Two vacuum lines leave the back of a wafer-processing machine, and the site connects its own pumps there. Each line needs an end that accepts a standard KF40 joint.

- Datum: the sealing face, which looks to the rear. Distances run from it into the machine.
- KF40 joint: 55 mm outside, recess 41.2 mm wide and 2.5 mm deep for the centring ring, rim 3 mm thick with a 15° clamping taper behind it.
- The clamp and its wing nut reach 10 mm behind the sealing face.
- The cabinet's rear panel has its outer face 20 mm behind the datum. It is fitted after the line, whose end passes through a 60 mm hole.
- The line is 304L tube, 40 mm outside and 37 mm bore, cut to suit.
- The line is pumped down to 0.1 mbar or less, with atmospheric pressure outside.
- Two per machine, 120 a year.

The KF40 standard settles the front of this piece and the tube settles its back. What remains is how far apart they stand, and how to make it.

The flange is 20 mm long, which puts the weld in the plane of the panel's outer face. Behind the taper, 15 mm of plain neck keep the welding heat away from the sealing face. The clamp's wing nut has 10 mm left to the panel, and the 55 mm rim passes the 60 mm hole with 2.5 mm all round.

The neck repeats the tube's 40 and 37 mm, so the butt weld joins equal walls and leaves no step in the bore. Its 1.5 mm wall carries little: 0.1 MPa x 20 / 1.5 = 1.3 MPa.

It is turned from hollow 304L bar, which saves drilling out the core. The low-carbon grade matches the tube and resists corrosion beside the weld. Flange and line are passivated together afterwards.

CAD program (build123d, mm):

```python
"""Weld flange."""

import math
from build123d import *

XY = Plane.XY


def outline(points, on=XY, r=0, grow=0):
    """A closed polygon with corners of radius r, grown all round."""
    with BuildSketch(on) as sketch:
        with BuildLine():
            Polyline(*points, close=True)
        make_face()
        if r:
            fillet(sketch.vertices(), r)
        if grow:
            offset(amount=grow)
    return sketch.sketch


def turned(profile, on=XY, mode=Mode.ADD):
    """A profile of (radius, height) revolved about a plane's normal."""
    section = Plane(on.origin, on.x_dir, -on.y_dir)
    revolve(outline(profile, section), Axis(on.origin, on.z_dir), mode=mode)


PIPE_BORE = 37
KF_D = 55
KF_RECESS = 41.2
KF_RIM = 3
PIPE_D = 40
KF_SLOPE = math.tan(math.radians(15))
WELD_FLANGE_L = 20


def kf_end(on, length):
    """A KF40 flange whose face is the plane on, with its neck behind it."""
    back = KF_RIM + (KF_D - PIPE_D) / 2 * KF_SLOPE
    turned([(KF_RECESS / 2, 0), (KF_D / 2, 0), (KF_D / 2, -KF_RIM), (PIPE_D / 2, -back), (PIPE_D / 2, -length), (PIPE_BORE / 2, -length),
            (PIPE_BORE / 2, -2.5), (KF_RECESS / 2, -2.5)], on)


with BuildPart() as part:
    kf_end(XY, WELD_FLANGE_L)

result = part.part
```
